At the top of a stacker crane's mast, two of these blocks carry the shaft over which both lift belts turn, and they tension the belts by moving up or down; 60 cranes a year need 120. Each holds a 6206 bearing (30 x 62 x 16 mm), against whose inner ring a 39 mm pulley nose presses from outboard, and stands on two M10 studs 120 mm apart, centred under the shaft and 7 mm inboard of the bearing's outboard face; they rise from a plate 86 mm below the shaft's axis, with an 8.4 mm nut on the plate and one on each side of the block, and the axis must shift 9 mm either way. The drive's 4,000 N peak puts 2,000 N in both strands of each belt, so at least 4,000 N presses down on a block, while from that same bearing face the pulley's 60 mm boss starts 12 mm outboard and a shock absorber's body 35 mm inboard.

The nuts set the height of the foot. Its underside lies 60 mm below the axis, which leaves 26 mm over the plate: two nuts of 8.4 and 9 mm of travel need 25.8.

I mill the block from 6061-T6 plate, bore the bearing seat and anodise it. At 120 a year a casting pattern is hard to pay back.

The foot is 150 mm long and 18 thick. Each stud takes 2,000 N, 18 mm outside the 84 mm wide body: 2,000 x 18 / (30.65 x 18² / 6) = 22 MPa, before counting the 10 mm fillet there. The body leaves 11 mm of metal beside the bearing.

The bearing goes in from inboard, against a shoulder 8 mm thick, and a circlip holds it. The shoulder's 54 mm hole lets the pulley's nose through and touches only the outer ring. Outboard, 4 mm remain to the pulley's boss. The stud holes are 11 mm and plain, so the block slides on its studs while the nuts are turned.

The part in OpenSCAD (millimetres):

```openscad
// Head block. x points up and z outboard; the origin lies on the shaft's axis, in the bearing's outboard face.

$fn = 96;

B6206 = [30, 62, 16];
HOUSING_FLANGE = 8;
CIRCLIP = [65, 2, 2.15];  // DIN 472 for a bore of 62: groove, thickness, groove's width
CIRCLIP_LAND = 4.5;
POCKET = B6206[2] + CIRCLIP[2] + CIRCLIP_LAND;
POCKET_D = B6206[1] + 0.015;
POCKET_BORE = 54;
// foot, body and stud holes
BLOCK_FOOT = [150, 18];
BLOCK_WAIST = 84;
FOOT_BOLTS = 120;
FOOT_BOLT_Z = -7;
HEAD_HEIGHT = 60;
FOOT_BOLT_HOLE = 11;  // clearance for M10

TOE_R = 3;
INNER_R = 10;
SHOULDER_R = 30;
eps = 0.01;

module bearing_pocket(top) {
    seat = POCKET_D / 2;
    groove = CIRCLIP[0] / 2;
    clip = -B6206[2] - CIRCLIP[2];
    rotate_extrude()
        polygon([
            [0, -POCKET - eps],
            [seat + 0.8 + eps, -POCKET - eps],
            [seat, 0.8 - POCKET],
            [seat, clip],
            [groove, clip],
            [groove, -B6206[2]],
            [seat, -B6206[2]],
            [seat, 0],
            [POCKET_BORE / 2, 0],
            [POCKET_BORE / 2, top + eps],
            [0, top + eps]
        ]);
}

module pedestal_outline(height) {
    toe = BLOCK_FOOT[0] / 2;
    waist = BLOCK_WAIST / 2;
    foot_top = BLOCK_FOOT[1] - height;

    // foot
    hull() {
        translate([-height, -toe])
            square([BLOCK_FOOT[1] - TOE_R, 2 * toe]);
        for (side = [-1, 1])
            translate([foot_top - TOE_R, side * (toe - TOE_R)])
                circle(TOE_R);
    }

    // waist
    hull() {
        translate([foot_top - eps, -waist])
            square([eps, 2 * waist]);
        for (side = [-1, 1])
            translate([waist - SHOULDER_R, side * (waist - SHOULDER_R)])
                circle(SHOULDER_R);
    }

    // fillets between foot and waist
    for (side = [0, 1])
        mirror([0, side])
            difference() {
                translate([foot_top - eps, waist - eps])
                    square(INNER_R + eps);
                translate([foot_top + INNER_R, waist + INNER_R])
                    circle(INNER_R);
            }
}

module pedestal(height) {
    difference() {
        translate([0, 0, -POCKET])
            linear_extrude(POCKET + HOUSING_FLANGE)
                pedestal_outline(height);
        bearing_pocket(HOUSING_FLANGE);
    }
}

difference() {
    pedestal(HEAD_HEIGHT);
    for (y = [-FOOT_BOLTS / 2, FOOT_BOLTS / 2])
        translate([-HEAD_HEIGHT - eps, y, FOOT_BOLT_Z])
            rotate([0, 90, 0])
                cylinder(d = FOOT_BOLT_HOLE, h = BLOCK_FOOT[1] + 2 * eps);
}
```
